Enclose the worm drive of a robot's swivelling mast, and carry the worm.

Datum: the swivel axis and the top of the base plate; x right, y to the rear.
- Base plate: x -140 to 104, y -96 to 66, with M4 threads at (±52, 52) and (±30, -87) and 4 mm dowels at (±52, -87).
- The swivel bearing, 95 mm across, is sunk 2 mm into the plate and reaches height 13. The worm wheel on it is 111 mm over its teeth, top at 27. Above it a 56 mm hub turns.
- The worm lies along x at y -63, height 22. Its two 10 x 26 x 8 bearings end at x ±62.
- Motor adapter at the left end and cap at the right: M4 screws 27 mm either side of the worm.
- The mast plate turns at height 45 to 55. An 8 mm stop pin must catch its edge, 80 mm from the axis at 255° from +x.
- A home switch fixes with one M3 screw on the left face, at y 27, height 39.
- Worm thrust 185 N; grease inside.
- Two a year.

The teeth mesh well only if the worm keeps its 63 mm from the axis, so one solid piece holds both bearings. It is milled from a 6061 block and anodised. A single 26 mm bore runs through all 124 mm of width, which puts both bearing seats in line. It is cut before the wheel's room, because the room breaks into it and the tool would then cut on one side only. The bore has a 0.3 mm lead-in at both ends, since a bearing goes in at each; with one at the left only, the right bearing would meet a sharp edge.

The room is 116 mm across, 2.5 mm clear of the teeth, and leaves 4 mm of wall at the sides and a 4 mm roof. A 57 mm opening passes the hub. At 43 mm high the block stays 2 mm below the mast plate.

Two reamed holes fit the base's dowels and fix the centre distance; the four screws, sunk 6 mm, only clamp. The stop pin is pressed 10 mm into the front part. Only 1.4 mm of metal is left between the foot of its hole and the worm's bore, so the hole must go no deeper than drawn. The end faces have threads for adapter and cap, and the left one also takes the switch.

The model, in CadQuery:

```python
"""Swivel housing. A lid over the bearing and worm wheel, with one bore along its front for the worm and both its bearings."""

import math
import cadquery as cq

RIGHT = (1, 0, 0)
LEFT = (-1, 0, 0)
UP = (0, 0, 1)
DOWN = (0, 0, -1)
SIDES = (-1, 1)
PLATE = 10  # machined plates of the arm
SLIP = 0.02  # goes onto a hole that slides over a dowel
SEATED = 0.02  # comes off a hole that a pin is pressed into
SWITCH = (23, 8, 8)
CRADLE_Y = (-96, 66)
RING_H = 15
RING_SEAT = 2
WORM_MODULE = 1.5
WHEEL_TEETH = 72
WORM_D = 18
WHEEL_T = 10
WHEEL_BOSS = 4
WHEEL_Z = RING_H - RING_SEAT + WHEEL_BOSS
WORM_Y, WORM_Z = -(WORM_MODULE * WHEEL_TEETH + WORM_D) / 2, WHEEL_Z + WHEEL_T / 2
STAGE_W, STAGE_H, STAGE_ROOF, STAGE_ROOM, STAGE_EARS, STAGE_SCREWS = 124, 43, 4, 116, 27, ((52, 52), (30, -87))
STAGE_DOWEL, STAGE_DOWELS = (4, 12), (52, -87)  # with the bearing's seat they fix the worm's centre distance
SWIVEL_HUB_D = 56
STAGE_SWITCH_Y = 27
SWIVEL_STOP, SWIVEL_STOP_R, SWIVEL_STOP_TURN = (8, 22), 80, 255  # a pin that the mast plate's edges meet 2 degrees past either end
PITCH = {3: 0.5, 4: 0.7}
CLEARANCE = {4: 4.5}
COUNTERBORE = {4: 8}
BEARINGS = {"6000": (10, 26, 8)}
LEAD_IN = 0.3


def blind_holes(d, depth, pilot, pilot_depth, along, points):
    """Cutters for blind holes, each with the drill that goes ahead of the tap or reamer."""
    cutter = (
        cq.Workplane("XZ")
        .polyline([
            (0, 0),
            (d / 2, 0),
            (d / 2, -depth),
            (pilot / 2, -depth),
            (pilot / 2, -pilot_depth),
            (0, -pilot_depth - 0.3 * pilot),
        ])
        .close()
        .revolve(360, (0, 0, 0), (0, 1, 0))
        .val()
    )
    out = cq.Vector(*along) * -1
    return cq.Workplane("XY").newObject(
        [cutter.moved(cq.Plane(origin=point, normal=out).location) for point in points]
    )


def tapped(screw, depth, along, points):
    pitch = PITCH[screw]
    return blind_holes(screw, depth, round(screw - pitch, 2), depth + 3 * pitch, along, points)


def reamed(d, depth, along, points):
    return blind_holes(d, depth, round(d - 0.2, 1), depth + 0.6, along, points)


def polar(radius, degrees):
    return radius * math.cos(math.radians(degrees)), radius * math.sin(math.radians(degrees))


STAGE_FEET = [(s * x, y) for x, y in STAGE_SCREWS for s in SIDES]
STAGE_PINS = [(s * STAGE_DOWELS[0], STAGE_DOWELS[1]) for s in SIDES]
WORM_SEAT = BEARINGS["6000"][1]
STAGE_SWITCH_Z = STAGE_H - SWITCH[1] / 2
STOP_XY = [round(v, 1) for v in polar(SWIVEL_STOP_R, SWIVEL_STOP_TURN)]

# An H7 bore with a lead-in at either end, for both bearings
end, seat = STAGE_W / 2, WORM_SEAT / 2
worm_bore = (
    cq.Workplane("XY", origin=(0, WORM_Y, WORM_Z))
    .polyline([
        (-end, 0),
        (-end, seat + LEAD_IN),
        (-end + LEAD_IN, seat),
        (end - LEAD_IN, seat),
        (end, seat + LEAD_IN),
        (end, 0),
    ])
    .close()
    .revolve(360, (0, 0, 0), (1, 0, 0))
)

housing = (
    cq.Workplane("XY", origin=(0, CRADLE_Y[0], 0))
    .box(STAGE_W, STAGE_W / 2 - CRADLE_Y[0], STAGE_H, centered=(True, False, False))
    .cut(cq.Workplane("XY").circle(STAGE_ROOM / 2).extrude(STAGE_H - STAGE_ROOF))
    .cut(cq.Workplane("XY").circle((SWIVEL_HUB_D + 1) / 2).extrude(STAGE_H))
    # feet
    .copyWorkplane(cq.Workplane("XY", origin=(0, 0, STAGE_H)))
    .pushPoints(STAGE_FEET)
    .cboreHole(CLEARANCE[4], COUNTERBORE[4], 6)
    # worm
    .cut(worm_bore)
    # adapter
    .cut(tapped(4, 9, RIGHT, [(-STAGE_W / 2, WORM_Y + s * STAGE_EARS, WORM_Z) for s in SIDES]))
    # cap
    .cut(tapped(4, 9, LEFT, [(STAGE_W / 2, WORM_Y + s * STAGE_EARS, WORM_Z) for s in SIDES]))
    # dowels
    .cut(reamed(STAGE_DOWEL[0] + SLIP, STAGE_DOWEL[1] / 2 + 1, UP, [(x, y, 0) for x, y in STAGE_PINS]))
    # stop
    .cut(reamed(SWIVEL_STOP[0] - SEATED, PLATE + 0.5, DOWN, [(*STOP_XY, STAGE_H)]))
    # switch
    .cut(tapped(3, 6, RIGHT, [(-STAGE_W / 2, STAGE_SWITCH_Y, STAGE_SWITCH_Z)]))
)

result = housing
```
